A hardened steel plunger that sets the width of a vacuum slit slides 7.5 mm along its axis, and this bush guides its lower end without grease. Measured outward from the housing's centre, the aluminium housing offers an 11.00 mm bore from 36 to 42 mm, then widens to 13 mm, the side from which the bush is fitted; the plunger's journal is 7.97 mm and should run with 0.03 mm of play, and a 10 mm spring seat on its end comes in as far as 44.05 mm. Side load stays under 3 N, the bush must remain tight and true through bakes at 100 °C at 10⁻⁶ mbar, and 60 are needed a year.

Running dry against hardened steel calls for a metal that does not gall, and in vacuum for one without zinc. Phosphor bronze, turned, meets both. The load is slight: 3/(8 × 7) ≈ 0.05 MPa on the bore.

The outside is 11.04 mm, a press fit of 0.04 mm. Aluminium grows more than bronze, but at 100 °C that loosens the fit by only about 5.5 × 10⁻⁶ × 80 × 11 ≈ 0.005 mm. Pressing also closes the bore, so it is made 8.03 mm to end near 8.00 mm, which gives the play asked for.

A taper over the first millimetre starts the bush straight. A flange 12.6 mm across and 1 mm thick lands on the housing's step and fixes the depth. It ends 43 mm from the centre, about 1 mm clear of the spring seat at its nearest.

The part in CadQuery (millimetres):

```python
"""Guide bush. z = 0 is its inner end, 36 mm from the housing's centre, and z points outward."""

import cadquery as cq

TIGHT = 0.04
GUIDE_D = 8
BUSH_D, BUSH_L, BUSH_BORE = 11, 6, GUIDE_D + 0.03  # pressing closes the bore to size
BUSH_FLANGE_D, BUSH_FLANGE_T = 12.6, 1
BUSH_OUTSIDE = [(BUSH_D - 0.6, 0), (BUSH_D + TIGHT, 1), (BUSH_D + TIGHT, BUSH_L), (BUSH_FLANGE_D, BUSH_L), (BUSH_FLANGE_D, BUSH_L + BUSH_FLANGE_T)]


def turned(*corners):
    return (
        cq.Workplane("XZ")
        .polyline([(d / 2, z) for d, z in corners])
        .close()
        .revolve(360, (0, 0), (0, 1))
    )


result = turned((BUSH_BORE, 0), *BUSH_OUTSIDE, (BUSH_BORE, BUSH_L + BUSH_FLANGE_T))
```
